- Drives one rubber track of a slope mower from a gearbox shaft.
- Datum: shaft axis and the face of the shaft's collar.
- Shaft: 30 mm f7, ending 54.9 mm from the collar, tapped M10. The collar is 35 mm across. An 8 x 7 x 50 mm key, centred 28 mm from the collar, stands 3 mm proud. A 44 mm washer is available for the end.
- Track: middle plane 14 mm from the collar. Its drive pockets are 22 mm wide, about 40 mm long at the mouth and 10.5 mm deep, with a pitch of 65.4 mm on cords 5.5 mm below the inner face. Guide horns leave 26 mm between them.
- At 75 rpm the track must run at 3 km/h or more.
- A filler plug and a breather sit behind, 46 mm from the axis, and must be reachable with this part fitted.
- Torque: up to 160 N m, either way.
- It must come off by hand tools, without pressing on the gearbox.
- Grit and water. 1,000 a year.

Speed sets the tooth count. Eleven teeth move the track 719 mm a turn, or 3.2 km/h at 75 rpm; ten would give 2.9. The rim's radius is then 109 mm. The teeth rise 8.5 mm into the 10.5 mm pockets, and the 18 mm rim leaves 4 mm to the horns on each side.

Ductile iron takes shocks, and sand casting gives teeth, windows and hub in one piece. Only the bore, keyway and hub faces need machining.

Three windows reach from 39 to 85 mm radius and pass over both plugs. The spokes between them are at least 17.9 mm wide and 10 mm thick.

The hub is 56 mm long, so the whole key bears: 160 N m on 42 x 3 mm is 85 MPa. It ends 1 mm beyond the shaft, so a washer and screw clamp it against the collar. The bore, machined to H7, slides on, and no press force reaches the gearbox.

The model, in build123d:

```python
"""Sprocket. Its origin is on the shaft's axis in the rim's middle, 14 mm from the collar's face; z points away from the gearbox."""

from math import cos, hypot, radians, sin
from build123d import *

LEAD_IN = 0.5  # chamfer at the mouth of a fitting bore
SPROCKET_R = 109
SPROCKET_TEETH = 11
SPROCKET_W, SPROCKET_HUB_D, SPROCKET_HUB = 18, 56, (-14, 42)  # the hub's ends, from the rim's middle
OUTPUT_D = 30
KEYS = {"wheel": (8, 7, 18), "sprocket": (8, 7, 50), "crank": (8, 7, 50), "alternator": (5, 5, 16)}  # DIN 6885 A; the sprocket's bears 85 MPa at the brake's 160 N m
KEY_RISE = {5: 2.3, 8: 3.3}
FLIP = Rot(180, 0, 0)


def polar(r, angle, centre=(0, 0)):
    return (centre[0] + r * cos(radians(angle)), centre[1] + r * sin(radians(angle)))


def turned(*points):
    """A half section to revolve about z, from corners (r, z) or (r, z, fillet)."""
    section = Face(Wire.make_polygon([Vector(p[:2]) for p in points]))
    for r, z, radius in (p for p in points if len(p) > 2):
        section = section.fillet_2d(radius, [section.vertices().sort_by_distance((r, z))[0]])
    return Plane.XZ * section


def mirrored(half):
    return [(r, -z, *radius) for r, z, *radius in half[::-1]]


def keyed_bore(d, key):
    """A bore with a DIN 6885 keyway on +x."""
    with BuildSketch() as bore:
        Circle(d / 2)
        Rectangle(d / 2 + KEY_RISE[key[0]], key[0], align=(Align.MIN, Align.CENTER))
    return bore.sketch


def mouth(d, size=LEAD_IN):
    """The chamfer of a bore that runs down from z = 0."""
    return Solid.make_cone(d / 2, d / 2 + size, size, Plane.XY.offset(-size))


def sprocket_outline():
    """Teeth that enter the track's pockets, one on +y, and three curved windows."""
    with BuildSketch() as s:
        Circle(SPROCKET_R)
        with PolarLocations(0, SPROCKET_TEETH, 90):
            Polygon((SPROCKET_R - 6, -16), (SPROCKET_R + 8.5, -7), (SPROCKET_R + 8.5, 7), (SPROCKET_R - 6, 16), align=None)
        fillet([v for v in s.vertices() if hypot(v.X, v.Y) > SPROCKET_R + 4], 4)
        with PolarLocations(0, 3, 90):
            SlotArc(Edge.make_three_point_arc(polar(62, -29), polar(62, 0), polar(62, 29)), 46, mode=Mode.SUBTRACT)
    return s.sketch


def sprocket_blank(stock=0):
    """As cast, with stock on the hub's ends; the rim is thicker than the spokes."""
    half = [(SPROCKET_HUB_D / 2, 5, 5), (87, 5, 3), (92, SPROCKET_W / 2), (104, SPROCKET_W / 2), (SPROCKET_R + 12, 6)]
    outline, low, high = sprocket_outline(), SPROCKET_HUB[0] - stock, SPROCKET_HUB[1] + stock
    with BuildPart() as p:
        revolve(turned((0, high), (SPROCKET_HUB_D / 2 - 1.5, high), *half, *mirrored(half), (SPROCKET_HUB_D / 2 - 0.5, low), (0, low)), Axis.Z)
        extrude(outline, amount=2 * high, both=True, mode=Mode.INTERSECT)
    return p.part


def bore_mouths(d, low, high):
    return [Pos(0, 0, high) * mouth(d), Pos(0, 0, low) * FLIP * mouth(d)]


blank, bore = sprocket_blank(), keyed_bore(OUTPUT_D, KEYS["sprocket"])
with BuildPart() as p:
    add(blank)
    extrude(bore, amount=SPROCKET_HUB[1], both=True, mode=Mode.SUBTRACT)
    add(bore_mouths(OUTPUT_D, *SPROCKET_HUB), mode=Mode.SUBTRACT)

result = p.part
```
